Where a servo's lead leaves its case, the cores need protection from the edge, and a tug must not reach the solder. The lead is flat, three cores of 1.3 mm side by side, and it passes through the middle of an opening 5.45 mm wide and 2.85 mm high that is split between two case halves screwed together; measured inward from the case's end face, the lower half's wall is 1.3 mm thick under the opening and 0.8 mm beside the lead, the upper half's is 1 mm, and the circuit board's edge lies at 2.65 mm. Models shake, and spill oil and fuel on it; 5,000 pieces a year are required.

The two case halves can do the clamping, so the boot needs no fastener of its own. It is NBR, for oil and fuel, moulded round a loose blade that forms the passage.

- The neck is 5.8 x 3.2 mm, 0.35 mm more than the opening each way. Closing the case squeezes it on the lead.
- The passage is 3.9 x 1.3 mm, the size of the flat lead, so the squeeze becomes grip.
- Inside the wall a keeper 6.8 mm wide, 4.4 mm high and 1 mm thick stops the boot from being pulled out. It ends 0.35 mm from the board.
- Outside, a flange 6.8 x 5.1 mm and 1.4 mm thick covers the opening and stops the boot from being pushed in.
- A nose 3.7 mm long, tapered and rounded at its end, carries the lead away from the case, so it bends over rubber and not over the edge.

CAD program (build123d, mm):

```python
"""Cable boot. Along x from the case's end face."""

from build123d import *

CORE_D = 1.3
BOTTOM_WALL = 1.3
BOOT_FLANGE_W, BOOT_FLANGE_H, BOOT_FLANGE_T, BOOT_R = 6.8, 5.1, 1.4, 0.5
BOOT_NECK_W, BOOT_NECK_H, BOOT_NOSE_L, BOOT_TAPER = 5.8, 3.2, 3.7, 2.5
BOOT_KEEPER_H = 4.4
BOOT_KEEPER_T = 1


def lead_way():
    """The boot's passage, which grips the three cores."""
    with BuildSketch(Plane.YZ) as way:
        SlotOverall(3 * CORE_D, CORE_D)
    return way.sketch


way = lead_way()
with BuildPart() as boot:
    with BuildSketch(Plane.YZ):
        RectangleRounded(BOOT_FLANGE_W, BOOT_FLANGE_H, BOOT_R)
    extrude(amount=BOOT_FLANGE_T)
    with BuildSketch(Plane.YZ.offset(BOOT_FLANGE_T)):
        RectangleRounded(BOOT_NECK_W, BOOT_NECK_H, 2 * BOOT_R)
    extrude(amount=BOOT_NOSE_L, taper=BOOT_TAPER)
    fillet(boot.edges().group_by(Axis.X)[-1], BOOT_R)
    with BuildSketch(Plane.YZ):
        Rectangle(BOOT_NECK_W, BOOT_NECK_H)
    extrude(amount=-BOTTOM_WALL)
    with BuildSketch(Plane.YZ.offset(-BOTTOM_WALL)):
        RectangleRounded(BOOT_FLANGE_W, BOOT_KEEPER_H, BOOT_R)
    extrude(amount=-BOOT_KEEPER_T)
    extrude(way, 2 * BOOT_NOSE_L, both=True, mode=Mode.SUBTRACT)

result = boot.part
```
